A flat induction heater has a small winding in the middle of its plate, 28 to 80 mm across. Under it we want a piece that gathers the field at 20 to 45 kHz and leads it up into the bore of small bearings.

Take the underside of the winding's cup as z = 0, on the plate's axis. The piece is bonded against that face. A hub in the cup offers a bore 19 mm across, open to the top. The plate's underside is at z = 16, and it sags a little under load, so don't touch it. An earthed metal screen lies at z = -5. The winding's two tails come down through notches that begin 38.5 mm from the axis.

Expect up to 170 °C at the bond. It carries no load. Quantity: 4,000 a year.

MnZn ferrite guides flux at these frequencies with little loss. At 170 °C it must be a power grade with a Curie point of 210 °C or more; high-permeability grades stop guiding flux from about 130 °C. It is pressed and fired, so the shape is a plain disc with a post, without undercuts.

The disc is 76 mm across and ends 0.5 mm short of the tails' notches, so it covers nearly all of the winding. At 4.5 mm thick it uses the room below and stays 0.5 off the screen.

The post is 18 mm across, which leaves 0.5 all round in the hub for firing tolerance. It rises 15.5 mm and ends 0.5 under the plate, as near to the bearing's bore as the sag allows.

Disc and post are one piece, so there is no air gap between them. The post's root has a 0.4 mm radius, and the outer edges at both ends are chamfered 0.5 mm, because sharp ferrite edges chip.

The part in FreeCAD (millimetres):

```python
"""Ferrite core."""

import FreeCAD as App
import Part
from FreeCAD import Vector

CORE_DISC, CORE_POST = (76, 4.5), (18, 15.5)  # the centre winding's ferrite: diameter and height; the post leads the flux into a small bore


def at_level(part, z):
    """The edges that lie at this height."""
    return [e for e in part.Edges if abs(e.BoundBox.ZMin - z) < 0.01 and abs(e.BoundBox.ZMax - z) < 0.01]


disc = Part.makeCylinder(CORE_DISC[0] / 2, CORE_DISC[1], Vector(0, 0, -CORE_DISC[1]))
post = Part.makeCylinder(CORE_POST[0] / 2, CORE_POST[1])
core = disc.fuse(post).removeSplitter()
core = core.makeFillet(0.4, [min(at_level(core, 0), key=lambda e: e.Length)])
core = core.makeChamfer(0.5, at_level(core, -CORE_DISC[1]) + at_level(core, CORE_POST[1]))

result = core
Part.show(result)
```
